A 98 N turbojet of 1.1 kg has to be held in a small aircraft by its smooth 97 mm case. Datum is the engine's axis at the middle of the clamping zone, which is up to 60 mm long. On the right a printed rail offers a flat top face 1.7 mm below the axis, with M4 threads 66 mm out, 19 mm ahead and 19 mm behind. On the left a foot, joined to the outside of this part, stands on a second rail. An M3 boss on top of the case, 20 mm ahead of the datum, is there to take thrust. The case gets hot and may be wet with kerosene. Flight loads reach 4 g. Production is two aircraft a year, with one of these in each.

Friction alone should not hold the thrust, so the grip and the thrust are separated. A band clamps the case, and a screw through a 3.2 mm hole into the boss takes the 98 N. On 1.2 mm sheet that is only 98 / (3 x 1.2) = 27 MPa of bearing pressure.

The band is 56 mm wide, in 304 stainless for heat and fuel. It runs almost fully round, and both ends turn out into flat ears on the right, one above the other with 1 mm between them. The two rail bolts pass through both ears and draw the slit shut. Closing 1 mm takes up 0.3 mm of diameter, so the same bolts clamp and mount.

It is laser cut flat; the ears are bent first and the band is rolled afterwards. The top has a 24 mm wide window over 80°.

The part in OpenSCAD (millimetres):

```openscad
// Engine strap.

$fn = 96;

ENGINE_D = 97;
STRAP_W = 56;
STRAP_T = 1.2;
STRAP_GAP = 1;
STRAP_HOLES = [66, 19];
STRAP_REACH = 74;
STRAP_PEG = -20;  // the screw that locates the engine against its thrust, from the middle of the strap

STRAP_BEND = 2;
STRAP_STEP = 1.5;
STRAP_WINDOW = 24;
STRAP_WINDOW_ANGLE = 40;
EAR_Z = (STRAP_GAP + STRAP_T) / 2;

// Radii along the middle of the sheet
BEND_R = STRAP_BEND + STRAP_T / 2;
BAND_R = ENGINE_D / 2 + STRAP_T / 2;

// Length of a flat ear and the angle of its bend
centres = BAND_R + BEND_R;
STRAP_ANGLE = acos((EAR_Z + BEND_R) / norm([centres, STRAP_STEP])) - atan2(STRAP_STEP, centres);
STRAP_EAR = STRAP_REACH - centres * sin(STRAP_ANGLE) - STRAP_STEP * cos(STRAP_ANGLE);

function arc(centre, r, from, to, steps) =
    [for (i = [0:steps]) let (a = from + (to - from) * i / steps) centre + r * [cos(a), sin(a)]];

// One face of the upper half of the sheet, s outwards from its middle: ear, bend, step and band.
function face(s) = concat(
    [[-STRAP_REACH, EAR_Z + s]],
    arc([STRAP_EAR - STRAP_REACH, EAR_Z + BEND_R], BEND_R - s, -90, STRAP_ANGLE - 90, 24),
    arc([0, 0], BAND_R + s, STRAP_ANGLE + 90, 0, $fn)
);

// Edge view of the bent sheet.
module band() {
    outer = face(STRAP_T / 2);
    inner = face(-STRAP_T / 2);
    for (side = [0, 1])
        mirror([0, side])
            polygon(concat(outer, [for (i = [len(inner) - 1:-1:0]) inner[i]]));
}

module window() {
    polygon(concat(
        [[0, 0]],
        [for (a = [STRAP_WINDOW_ANGLE, 0, -STRAP_WINDOW_ANGLE]) ENGINE_D * [sin(a), cos(a)]]
    ));
}

difference() {
    rotate([90, 0, 0])
        linear_extrude(STRAP_W, center = true)
            band();

    rotate([90, 0, 0])
        linear_extrude(STRAP_WINDOW, center = true)
            window();

    translate([0, STRAP_PEG, 0])
        cylinder(d = 3.2, h = ENGINE_D);

    for (s = [1, -1])
        translate([-STRAP_HOLES[0], s * STRAP_HOLES[1], 0])
            cylinder(r = 2.25, h = ENGINE_D, center = true);
}
```
